Our children's wheelchair smiles: five white LEDs shine through holes in the front cover, and we need the part that turns five dots into one glowing mouth. 150 a year.

Datum is the floor under the drive axle's middle, x sideways, y rearward, z up. The 12 mm holes are drilled along y at (x, z) = (0, 255), (±26, 259) and (±48, 272). The LEDs sit about 24 mm behind. The cover is painted ABS, gently curved: its outer face passes through (0, -85, 224), (0, -79, 340), (±56, -82, 228), (±55, -77, 340), (±75, -77, 238) and (±74, -72, 340), smooth in between. Shoes and door frames will brush it, and the holes must stay shut to splashes. Nothing may show from behind, and there's no room for fixings inside.

The part has to follow a doubly curved cover and scatter light. Printed in opal resin it does both, and 150 a year doesn't pay for a curved mould.

It is a crescent 126 mm wide and 27 mm high in the middle, with its ends turned up to follow the holes. It lies on the outside of the cover, glued, so the bond also seals the holes. Its back keeps 0.1 mm off the cover's face for the adhesive, and its front runs parallel, 1.5 mm further out. The even thickness scatters light evenly wherever it is lit from behind, and the low step leaves little for a shoe to catch.

Behind five separate holes, though, the smile stays five soft dots. About 14 mm of opaque cover lies between one hole and the next, and a lens 1.5 mm thick carries light only a few millimetres sideways. So the cover's designer is asked to join the five holes into one curved slot, 12 mm wide, along their centres. The LEDs, about 26 mm apart and 24 mm behind, then overlap on the lens and light it as one band.

All five holes are covered, and so is the slot that joins them. The tightest place is above the two end lamps, where 3.4 mm of lens overlaps the hole's edge. Nothing locates the lens on the cover, but one that is laid 1 mm low still overlaps by 2.5 mm there. With an upper edge 3 mm lower, the overlap is only about 0.7 mm, and the same slip leaves both end holes open to splashes. The adhesive still has to be laid carefully there.

The part in FreeCAD (millimetres):

```python
"""Smile lens."""

import math

import FreeCAD as App
import Part
from FreeCAD import Vector

BIB_EDGE = [(162, 70, 279), (162, 20, 274), (161, -27, 261), (157, -69, 230), (147, -97, 184), (126, -105, 134), (97, -107, 106), (52, -109, 99), (0, -110, 98)]
BIB_MIDDLE = [(153, 70, 282), (150, 21, 277), (142, -22, 268), (133, -59, 248), (121, -87, 215), (103, -102, 179), (78, -107, 158), (42, -109, 152), (0, -110, 151)]
TOWER_FOOT = [(145, 70, 284), (138, 22, 279), (123, -18, 272), (109, -48, 260), (96, -73, 238), (80, -89, 218), (60, -96, 209), (32, -99, 206), (0, -100, 205)]
TOWER_CHIN = [(144, 70, 298), (137, 22, 296), (121, -18, 290), (105, -47, 279), (91, -66, 258), (75, -77, 238), (56, -82, 228), (30, -84, 225), (0, -85, 224)]
TOWER_PLAN = [(1, 0), (0.945, 0.32), (0.84, 0.59), (0.73, 0.78), (0.63, 0.89), (0.52, 0.955), (0.39, 0.985), (0.21, 0.997), (0, 1)]
TOWER_ROWS = [(340, 142, -79), (420, 139, -75), (500, 136, -70), (560, 132, -65), (600, 127, -59), (630, 121, -47), (652, 111, -28), (666, 95, -2), (673, 72, 26), (675, 46, 46)]  # height, half width, front
CROWN_DRAFT = 0.05


def stations(rows, count):
    """Rows of places at even steps, on curves that pass through the given ones and never overshoot them."""
    flat = [[v for p in row for v in p] for row in rows]
    steps = [math.dist(a, b) for a, b in zip(flat, flat[1:])]
    rates = [[(v - u) / h for u, v in zip(a, b)] for a, b, h in zip(flat, flat[1:], steps)]
    slopes = [rates[0], *([2 * p * q / (p + q) if p * q > 0 else 0 for p, q in zip(a, b)] for a, b in zip(rates, rates[1:])), rates[-1]]
    out = []
    for i in range(count):
        s, k = i * sum(steps) / (count - 1), 0
        while k < len(steps) - 1 and s > steps[k]:
            s, k = s - steps[k], k + 1
        t, h = s / steps[k], steps[k]
        r = [(1 + 2 * t) * (1 - t) ** 2 * a + t * (1 - t) ** 2 * h * p + t * t * (3 - 2 * t) * b + t * t * (t - 1) * h * q for a, b, p, q in zip(flat[k], flat[k + 1], slopes[k], slopes[k + 1])]
        out.append([Vector(*r[j:j + 3]) for j in range(0, len(r), 3)])
    return out


def inward(bands, wall):
    """The same bands of lines, moved in by wall; at a crease they meet in a mitre."""
    def normal(band, i, j):
        row, lo, hi = band[i], band[max(i - 1, 0)], band[min(i + 1, len(band) - 1)]
        return (row[min(j + 1, len(row) - 1)] - row[max(j - 1, 0)]).cross(hi[j] - lo[j]).normalize()

    ways = [[[normal(band, i, j) for j in range(len(row))] for i, row in enumerate(band)] for band in bands]
    for a, b in zip(ways, ways[1:]):
        a[-1] = b[0] = [(p + q) * (1 / (1 + p.dot(q))) for p, q in zip(a[-1], b[0])]
    return [[[p + n * wall for p, n in zip(row, way)] for row, way in zip(band, normals)] for band, normals in zip(bands, ways)]


def line(points):
    """A smooth wire through the points."""
    curve = Part.BSplineCurve()
    curve.interpolate(Points=points, Parameters=[float(i) for i in range(len(points))])
    return Part.Wire(curve.toShape())


def tower_shell(wall=0.0):
    """The front cover's tower as a surface, moved in by wall, or out where wall is negative."""
    back = TOWER_FOOT[0][1]
    whole = lambda half: [*half, *((-x, y, z) for x, y, z in half[-2::-1])]
    tower = [[(w * u, back + (front - back) * v, z - CROWN_DRAFT * (back - front) * v * min(1, max(0, z - 600) / 60)) for u, v in TOWER_PLAN] for z, w, front in TOWER_ROWS]
    runs = ([BIB_EDGE, BIB_MIDDLE, TOWER_FOOT], 9), ([TOWER_FOOT, TOWER_CHIN, *tower], 80)
    band = inward([stations([whole(r) for r in rows], count) for rows, count in runs], wall)[-1]
    for row in band:
        row[0], row[-1] = Vector(row[0].x, back, row[0].z), Vector(row[-1].x, back, row[-1].z)
    band[-1] = [Vector(p.x, p.y, TOWER_ROWS[-1][0] - wall - CROWN_DRAFT * (back - p.y)) for p in band[-1]]
    return Part.makeLoft([line(r) for r in band], False, False, False, 8)


def at(x, z):
    """A place on the profile's plane."""
    return Vector(x, -60, z)


top = Part.Arc(at(-55, 287), at(0, 270), at(55, 287)).toShape()  # overlaps the end lamps' holes by 3.4
left, right = [
    [
        Part.Arc(at(s * 55, 287), at(s * 60, 288), at(s * 63, 284)).toShape(),
        Part.LineSegment(at(s * 63, 284), at(s * 63, 272)).toShape(),
        Part.Arc(at(s * 63, 272), at(s * 62, 267), at(s * 58, 263)).toShape(),
    ]
    for s in (-1, 1)
]
bottom = Part.Arc(at(58, 263), at(0, 243), at(-58, 263)).toShape()
profile = Part.Face(Part.Wire([top, *right, bottom, *reversed(left)]))
block = profile.extrude(Vector(0, -40, 0))

# The two surfaces slice the block in three; the lens is the middle slice
slices = block.generalFuse([tower_shell(-1.6), tower_shell(-0.1)])[0].Solids
result = sorted(slices, key=lambda solid: solid.CenterOfMass.y)[1]
Part.show(result)
```
